Compressed air enters a filter bowl from above and carries water drops. We want it to spin on its way down, so that the water is thrown against the bowl's wall. Design the ring that does this.

It is held against the underside of a round boss, 33 mm in diameter, which is the datum. A 28 mm thread passes through its middle, and a flange 31 mm wide and 2 mm thick clamps it from below. The flange must end up exactly 2 mm under the boss, because a valve spring's length depends on it. Under the flange hangs a filter tube of 30 mm. The clear bowl round all this is 42 mm wide inside, and is pulled off downward for cleaning.

The flow is 4.3 L/s at working pressure, through no less than 80 mm². Water and traces of compressor oil are present, at 5 to 50 °C. We build 100,000 a year.

Slanted vanes spin the air without moving parts. Twelve of them stand at 45° round a skirt of 34.6 mm and reach out to 41.2 mm, which lets the 42 mm bowl slide past. Between them lie 12 gaps of about 5.8 x 3.1 mm, 217 mm² in all. The air passes at 4.3 L/s / 217 mm² = 20 m/s, of which 14 m/s go sideways. At 19 mm radius that is 14² / 0.019 = 10,300 m/s², about a thousand times gravity, and it flings the drops outward.

Seen from above, a vane covers 5.6 mm of a pitch of at least 9 mm. Neighbours therefore don't overlap, and a plain two-part mould can open straight. I injection-mould the ring in acetal, which hardly swells in water, so the clamped rim keeps its 2 mm.

The rim has a 28.2 mm hole for the thread. The skirt drops 4 mm from it, round the flange, with 0.2 mm of play.

CAD program (FreeCAD, mm):

```python
"""Deflector. Z points up; z = 0 is the rim's underside, where the flange bears, and the boss's underside is at z = 2."""

import FreeCAD as App
import Part
from FreeCAD import Vector

STEM_THREAD = 28
VANES, VANE_ROOT, VANE_TIP, VANE_H, VANE_T = 12, 16.5, 20.4, 4, 1.6

edge = (VANE_H + VANE_T) / 2

outline = [
    (STEM_THREAD / 2 + 0.1, 0),
    (15.7, 0),
    (15.8, -VANE_H),
    (17.3, -VANE_H),
    (17.2, 2),
    (STEM_THREAD / 2 + 0.1, 2),
]
profile = Part.makePolygon([Vector(r, 0, z) for r, z in outline + outline[:1]])
deflector = Part.Face(profile).revolve(Vector(0, 0, 0), Vector(0, 0, 1), 360)

# slanted 45 degrees
section = [(-edge, -VANE_H), (VANE_T - edge, -VANE_H), (edge, 0), (edge - VANE_T, 0)]
profile = Part.makePolygon([Vector(VANE_ROOT, y, z) for y, z in section + section[:1]])
vane = Part.Face(profile).extrude(Vector(VANE_TIP - VANE_ROOT, 0, 0))

vanes = [
    vane.rotated(Vector(0, 0, 0), Vector(0, 0, 1), 180 / VANES + i * 360 / VANES)
    for i in range(VANES)
]
deflector = deflector.multiFuse(vanes).removeSplitter()

result = deflector
Part.show(result)
```
